Two 6004 bearings (20 x 42 x 12) sit side by side in an aluminium gear case, the second flush with the face round its bore. Something must keep their outer rings from walking out. The shaft and gear that they carry weigh about 2.5 kg, and in a moving robot arm that weight can push either way along the axis, with jolts.

Taking the flush face as zero: it lies at the bottom of a Ø68 recess and has three M4 threads, 7 mm of grip, on a Ø54 circle. The gear's hub starts at the inner ring with Ø26, grows to Ø32 at 2 mm, and its Ø74 teeth begin at 18 mm. All of it turns at up to 3,100 rpm in grease. We need 200 a year.

The load is small: 2.5 kg is 25 N, and even ten times that is little for three M4 screws. A flat ring cut by laser from 3 mm S235 is enough. It is tumbled to take the burr off and blackened.

The bore decides whether it works. At Ø36 it covers the outer ring by 3 mm all round and still clears the turning Ø32 hub by 2 mm. Outside, Ø66 drops into the Ø68 recess with 1 mm to spare.

Three Ø4.5 holes lie on the Ø54 circle. An M4x10 screw through 3 mm gives the 7 mm of grip. Its head ends 7 mm from the face, far short of the teeth at 18 mm.

The model, in OpenSCAD:

```openscad
// Bearing keeper.

$fn = 96;

CLEAR = 4.5;               // M4
PLATE = 3;
KEEPER = [66, 36];         // outer and inner diameter
KEEPER_SCREWS = [54, 3];   // pcd, count

// A bolt circle, straddling its x axis.
module ring(pcd, count) {
    for (k = [0 : count - 1])
        rotate((k + 1 / 2) * 360 / count)
            translate([pcd / 2, 0])
                children();
}

module keeper_flat() {
    difference() {
        circle(d = KEEPER[0]);
        circle(d = KEEPER[1]);
        ring(KEEPER_SCREWS[0], KEEPER_SCREWS[1])
            circle(d = CLEAR);
    }
}

linear_extrude(height = PLATE)
    keeper_flat();
```
